- The fixed internal gear of an 8:1 planetary stage, which is also the middle of the housing: 43 mm between its neighbours' faces. Datum: the front face; angles counterclockwise seen from the rear.
- Three planets on a 24 mm radius: 36 teeth, module 1, 20°, profile shift -0.4, 20 wide from 18.6 to 38.6. The sun has 12 teeth. Mesh play 0.032.
- Front: flange spigot 88.02 x 8 with an O-ring; four M8 screws on a 99 circle at 0° reach 11.5 in; slip hole for a 5 mm dowel at radius 50, 67.5°.
- Rear: adapter spigot 88.02 x 3.5; an O-ring in the adapter's face, in a groove from 89 to 93 across, seals on the ring's rear face; four M6 screws on a 103 circle at 33° reach 10 in; slip hole for a 5 mm dowel at radius 51.5, 255°.
- Peak tooth load 1,330 N per planet, both ways.
- Exposed to a machine's surroundings; both neighbours are 115 across.

The planets fix the tooth count: 12 + 2 x 36 = 84. I turn the ring from tempered 42CrMo4 tube, which is strong enough for the threads, and broach the teeth. Nitriding then hardens the flanks with little distortion.

The root circle is 85.7 and both centring bores are 88, so the broach passes straight through. The spigots end short of the teeth, by 5 mm at the front and 0.5 at the rear. The teeth run from 13 to 39 mm and cover the planets' whole width. I cut their tips back to 82 so that they clear the planets' root fillets.

After nitriding, both bores are ground in one holding, true to the teeth, because they centre the shaft on one side and the sun on the other. The front bore has a 30° lead that lets the O-ring slide in. The M8 threads are 15 deep and keep 1.5 mm of metal to the bore; the M6 are 13 deep. Dowels sit 7 deep. Blackening protects the outside lightly, and only while it is kept oiled.

The part in build123d (millimetres):

```python
"""Ring gear. Origin: the middle of its front face."""

from math import acos, cos, pi, radians, sin, tan
from build123d import *

BODY_D = 115
EDGE = 0.2  # edge break on the outside of the housing
LEAD = 0.5  # lead-in chamfer
SMALL_LEAD = 0.3
PITCH = {6: 1.0, 8: 1.25, 10: 1.5}  # ISO metric coarse
TAP_DRILL = {6: 5, 8: 6.8, 10: 8.5}
POINT_ANGLE = 140
MODULE, PRESSURE_ANGLE = 1, 20
SUN_TEETH = 12
PLANET_TEETH = 36
RING_TEETH = SUN_TEETH + 2 * PLANET_TEETH
SHIFT = 0.4  # plus on the sun, minus on planets and ring
THINNING = 0.016  # off every tooth
RING_TIP_D = 82  # tips cut back to clear the planets' root fillets
RING_ROOT_D = MODULE * (RING_TEETH + 2.5 - 2 * SHIFT)
BOLT_R, BOLTS = 50, 4
FRONT_M = 8
FRONT_BOLT_R = 49.5  # leaves a wall of 1 outside the counterbores for the screw heads in the flange
FRONT_TAP_DEPTH = 15
SPIGOT_D = 88
DOWEL_D = 5
FRONT_DOWEL_ANGLE, REAR_DOWEL_ANGLE = 67.5, 255
DOWEL_SEAT, DOWEL_DRILL, DOWEL_DRILL_DEPTH = 7, 4.8, 8
RING_L = 43
RING_TEETH_FROM, RING_TEETH_TO = 13, 39
RING_LEAD, RING_LEAD_ANGLE = 0.4, 30  # the slope lets the O-ring in at the front; the rear has a plain chamfer
REAR_M = 6
REAR_BOLT_R = 51.5
REAR_TAP_DEPTH = 13
REAR_ANGLE = 33  # puts the screw heads in the adapter wholly under the motor's square flange of 100
BASE, TOP = (Align.CENTER, Align.CENTER, Align.MIN), (Align.CENTER, Align.CENTER, Align.MAX)


def polar(r, degrees):
    return r * cos(radians(degrees)), r * sin(radians(degrees))


def barrel(d, z0, z1, mode=Mode.ADD):
    """A cylinder on the axis, from z0 to z1."""
    with Locations((0, 0, z0)):
        Cylinder(d / 2, z1 - z0, align=BASE, mode=mode)


def rims(piece, *places):
    """The round edges about the axis at these (diameter, z)."""
    return [e for e in piece.edges().filter_by(GeomType.CIRCLE) for d, z in places
            if abs(2 * e.radius - d) < 1e-3 and (e.arc_center - Vector(0, 0, z)).length < 1e-3]


def drill_depth(m, depth):
    """How deep the full diameter of the tap drill goes under a thread."""
    return round(depth + 3 * PITCH[m])


def drill_point(d):
    return d / 2 / tan(radians(POINT_ANGLE / 2))


def blind_hole(d, depth, mouth=0.0, core=None, core_depth=None):
    """The tool body of a chamfered blind hole that runs down from z = 0, with a narrower drilled end if it is tapped or reamed."""
    core, core_depth = core or d, core_depth or depth
    outline = [(0, 0), (d / 2 + mouth, 0), (d / 2, -mouth), (d / 2, -depth), (core / 2, -depth),
               (core / 2, -core_depth), (0, -core_depth - drill_point(core))]
    with BuildPart(mode=Mode.PRIVATE) as hole:
        with BuildSketch(Plane.XZ):
            Polygon(*dict.fromkeys(outline), align=None)
        revolve(axis=Axis.Z)
    return hole.part


def tapped_hole(m, depth, mouth=0.0):
    return blind_hole(m, depth, mouth, TAP_DRILL[m], drill_depth(m, depth))


def front(z):
    """A face at z that looks toward the output; angles on it count the other way."""
    return Plane((0, 0, z), x_dir=(1, 0, 0), z_dir=(0, 0, -1))


def back(z):
    return Plane.XY.offset(z)


def half_tooth(r, teeth, shift, thinning):
    """Half the angle, in degrees, that an involute tooth takes at radius r."""
    alpha = radians(PRESSURE_ANGLE)
    roll = acos(MODULE * teeth / 2 * cos(alpha) / r)
    return ((pi / 2 + 2 * shift * tan(alpha) - thinning / MODULE) / teeth + tan(alpha) - alpha - tan(roll) + roll) * 180 / pi


def ring_flank():
    """One flank of a gap in the ring gear, about +X, from inside the tips to the root fillet."""
    r0, r1 = RING_TIP_D / 2 - 0.1, RING_ROOT_D / 2 - 0.2 * MODULE
    return [polar(r, half_tooth(r, RING_TEETH, -SHIFT, -THINNING)) for r in (r0, (r0 + r1) / 2, r1)]


def ring_gap():
    flank = ring_flank()
    other = [(x, -y) for x, y in flank]
    with BuildSketch(mode=Mode.PRIVATE) as gap:
        with BuildLine():
            ThreePointArc(flank)
            ThreePointArc(flank[-1], (RING_ROOT_D / 2, 0), other[-1])
            ThreePointArc(other)
            Line(other[0], flank[0])
        make_face()
    return gap.sketch


def cut_teeth(gap, teeth, z0, z1):
    """Cuts all gaps from z0 to z1, with a tooth on +X."""
    with BuildSketch(Plane.XY.offset(z0)) as gaps:
        with PolarLocations(0, teeth, 180 / teeth):
            add(gap)
    extrude(gaps.sketch, z1 - z0, dir=(0, 0, 1), mode=Mode.SUBTRACT)


with BuildPart() as ring:
    barrel(BODY_D, 0, RING_L)
    barrel(RING_TIP_D, 0, RING_L, Mode.SUBTRACT)
    barrel(SPIGOT_D, 0, RING_TEETH_FROM, Mode.SUBTRACT)
    barrel(SPIGOT_D, RING_TEETH_TO, RING_L, Mode.SUBTRACT)
    chamfer(rims(ring, (BODY_D, 0), (BODY_D, RING_L)), EDGE)
    chamfer(rims(ring, (SPIGOT_D, RING_L)), RING_LEAD)
    with Locations(front(0)):
        Cone(SPIGOT_D / 2, SPIGOT_D / 2 + RING_LEAD, RING_LEAD / tan(radians(RING_LEAD_ANGLE)), align=TOP, mode=Mode.SUBTRACT)
    chamfer(rims(ring, (RING_TIP_D, RING_TEETH_FROM), (RING_TIP_D, RING_TEETH_TO)), LEAD)
    dowel_hole = blind_hole(DOWEL_D, DOWEL_SEAT, SMALL_LEAD, DOWEL_DRILL, DOWEL_DRILL_DEPTH)
    with Locations(front(0)):
        with PolarLocations(FRONT_BOLT_R, BOLTS):
            add(tapped_hole(FRONT_M, FRONT_TAP_DEPTH, SMALL_LEAD), mode=Mode.SUBTRACT)
        with PolarLocations(BOLT_R, 1, -FRONT_DOWEL_ANGLE):
            add(dowel_hole, mode=Mode.SUBTRACT)
    with Locations(back(RING_L)):
        with PolarLocations(REAR_BOLT_R, BOLTS, REAR_ANGLE):
            add(tapped_hole(REAR_M, REAR_TAP_DEPTH, SMALL_LEAD), mode=Mode.SUBTRACT)
        with PolarLocations(REAR_BOLT_R, 1, REAR_DOWEL_ANGLE):
            add(dowel_hole, mode=Mode.SUBTRACT)
    cut_teeth(ring_gap(), RING_TEETH, RING_TEETH_FROM, RING_TEETH_TO)

result = ring.part
```
